- Holds one lift motor at the tip of a drone's arm. A second plate lies 56 mm away on the boom's other side, its motor facing outward.
- Datum: motor axis at 0,0; the boom comes from −x.
- Motor: base 80 mm across, four M4 on a 40 mm circle at 45°. It draws air through 11 mm holes on a 31 mm radius, every 45° except toward the boom.
- Boom: 36 wide, ends at x −42; M4 screws at x −49 and −61, y ±8.
- Two pillars tie the plates together: M3 at x 28, y ±42.
- Three 3.5 mm motor wires pass at x −25, y −5, 0 and 5.
- Thrust 61 N steady, 98 N at full power; torque to 4.8 N m.
- Stands in rotor wash; helps to cool the boom's tip.
- 600 a year.

Everything it meets lies flat against one face or the other, so a flat plate does the job, routed in one set-up from 2.5 mm 6061-T6. Aluminium also spreads the heat that comes up from the boom.

A disc of 110 mm reaches past the motor to the pillars at y ±42. Toward the boom it runs out into a tail that ends at x −68, behind the last screws. With the pillars, the two plates bend as a frame and not as separate tongues.

Three slots, 12 mm wide, run from 21 to 45 mm radius at 0° and ±90°, over three of the motor's seven air holes. Alone, they would leave the other four covered and so shut off 57% of the motor's air inlet. Four 11 mm holes on the 31 mm radius, at ±45° and ±135°, therefore open these too; they leave 3.2 mm of metal to the motor's screw holes. A 22 mm hole opens the centre. The wires get one slot of 8 × 20 mm with rounded corners, just behind the two nearest motor screws. Two 15 mm holes flank the boom. Screw holes are plain clearance, 4.5 and 3.4 mm.

CAD program (build123d, mm):

```python
"""Motor plate."""

import math
from build123d import *

SHEET = 2
MOTOR_PLATE = 2.5
CLEAR = {2: 2.4, 3: 3.4, 4: 4.5, 8: 8.5}
TIP_R, TIP_BACK = 55, -68
TIP_POST = (28, 42)
TIP_EAR = (-44, 32)
TIP_EAR_D = 15
VENT_RADII, VENT_W, TIP_LIGHT_D = (21, 45), 12, 22
TIP_SCREWS = [(x, y) for x in (-49, -61) for y in (-8, 8)]
PHASE_X = -25
PHASE_PITCH = 5
MOTOR_PCD = 40
AIR_PCD, AIR_D = 62, 11  # the motor's air holes between the slots


def polar(radius, angle):
    return radius * math.cos(math.radians(angle)), radius * math.sin(math.radians(angle))


def ring(diameter, count=4, start=45):
    return [polar(diameter / 2, start + 360 * k / count) for k in range(count)]


def rounded(corners):
    """A face from (x, y, radius) corners."""
    points, spans = [Vector(x, y) for x, y, _ in corners], []
    for k, here in enumerate(points):
        back, ahead = (points[k - 1] - here).normalized(), (points[(k + 1) % len(points)] - here).normalized()
        radius, half = corners[k][2], math.radians(back.get_angle(ahead)) / 2
        run = radius / math.tan(half)
        spans.append((here + back * run, here + (back + ahead).normalized() * (radius / math.sin(half) - radius), here + ahead * run))
    edges = []
    for (start, middle, end), following in zip(spans, spans[1:] + spans[:1]):
        if (end - start).length > 1e-6:
            edges.append(Edge.make_three_point_arc(start, middle, end))
        edges.append(Edge.make_line(end, following[0]))
    face = Face(Wire(edges))
    return face if face.normal_at().Z > 0 else -face


def mirrored(half):
    return rounded([*half, *[(-x, y, r) for x, y, r in reversed(half) if x]])


def oblong(x0, x1, y0, y1, radius=4):
    return rounded([(x0, y0, radius), (x1, y0, radius), (x1, y1, radius), (x0, y1, radius)])


def flat_piece(outline, windows, drilled, thickness=SHEET):
    """A routed plate: its outline, less windows and {diameter: places} of holes."""
    with BuildPart() as plate:
        with BuildSketch():
            add(outline)
            for window in windows:
                add(window, mode=Mode.SUBTRACT)
            for diameter, places in drilled.items():
                with Locations(*places):
                    Circle(diameter / 2, mode=Mode.SUBTRACT)
        extrude(amount=thickness)
    return plate.part


with BuildSketch() as outline:
    Circle(TIP_R)
    add(mirrored([(TIP_R, 0, 0), (TIP_R, 33, 60), (25, -TIP_BACK, 30)]).rotate(Axis.Z, 90))
phases = oblong(PHASE_X - 4, PHASE_X + 4, -2 * PHASE_PITCH, 2 * PHASE_PITCH, 3.5)
drilled = {CLEAR[4]: ring(MOTOR_PCD) + TIP_SCREWS, CLEAR[3]: [(TIP_POST[0], side * TIP_POST[1]) for side in (1, -1)],
           TIP_EAR_D: [(TIP_EAR[0], side * TIP_EAR[1]) for side in (1, -1)], TIP_LIGHT_D: [(0, 0)], AIR_D: ring(AIR_PCD)}
vents = [oblong(*VENT_RADII, -VENT_W / 2, VENT_W / 2).rotate(Axis.Z, angle) for angle in (-90, 0, 90)]

result = flat_piece(outline.sketch, [phases, *vents], drilled, MOTOR_PLATE)
```
